- Keeps two bearings apart on the standing pan shaft of a camera head, and passes on the clamping force between their inner rings.
- Distances run from the large bearing's face. Its inner ring is 20 mm in the bore and 23.8 across.
- The small bearing begins at 8 mm. Its inner ring is 17 in the bore and 19.9 across.
- The shaft between them is 17 mm.
- A housing turns round the spacer: bore 29 mm up to 1.5, then 22.6 up to 6.6. From there to 8 lies a wave washer with a 21.4 mm bore.
- Clamping force: about 1,000 N.
- 1,500 a year.

A plain tube can't do this. At 19.9 mm across, to suit the small ring, it would slip into the large ring's 20 mm bore. At 22 mm it would foul the wave washer.

So the spacer is stepped. It is 22 mm across for the first 4 mm, and overlaps the large ring by 1 mm all round. It then tapers to 19.9 by 5 mm, and stays there to the end. That leaves 0.3 mm to the turning housing and 0.75 mm to the washer.

The edge of the large ring's bore is rounded by 0.3 to 0.6 mm, so at worst the narrow overlap bears only from 21.2 to 22 mm. There 1,000 N gives 1,000 / 27 mm² = 37 MPa, still low for stainless 303. The 17.1 mm bore slides over the shaft. Stainless 303 is turned and bored in one chucking, parted off and faced to 8 mm. The ends must be parallel, or the clamped rings would tilt.

The model, in build123d:

```python
"""Bearing spacer."""

from build123d import *

SMALL = (17, 19.9, 26, 5)
SPACER_L = 8
SPACER_D = 22


def outline(corners, plane=Plane.XY):
    """A face through corners (u, v) or (u, v, corner radius)."""
    with BuildSketch(plane, mode=Mode.PRIVATE) as sketch:
        with BuildLine():
            Polyline([c[:2] for c in corners], close=True)
        make_face()
        for c in corners:
            if len(c) > 2 and c[2]:
                fillet(sketch.vertices().sort_by_distance((c[0], c[1], 0))[0], c[2])
    return sketch.sketch.face()


def turned(corners):
    """The half section (radius, z), revolved about z."""
    return Solid.revolve(outline(corners, Plane.XZ), 360, Axis.Z)


SPACER_BORE = SMALL[0] + 0.1
SPACER = [(SPACER_D / 2, 0), (SPACER_D / 2, SPACER_L - 4), (SMALL[1] / 2, SPACER_L - 3), (SMALL[1] / 2, SPACER_L)]

with BuildPart() as spacer:
    add(turned([(SPACER_BORE / 2, 0), *SPACER, (SPACER_BORE / 2, SPACER_L)]))

result = spacer.part
```
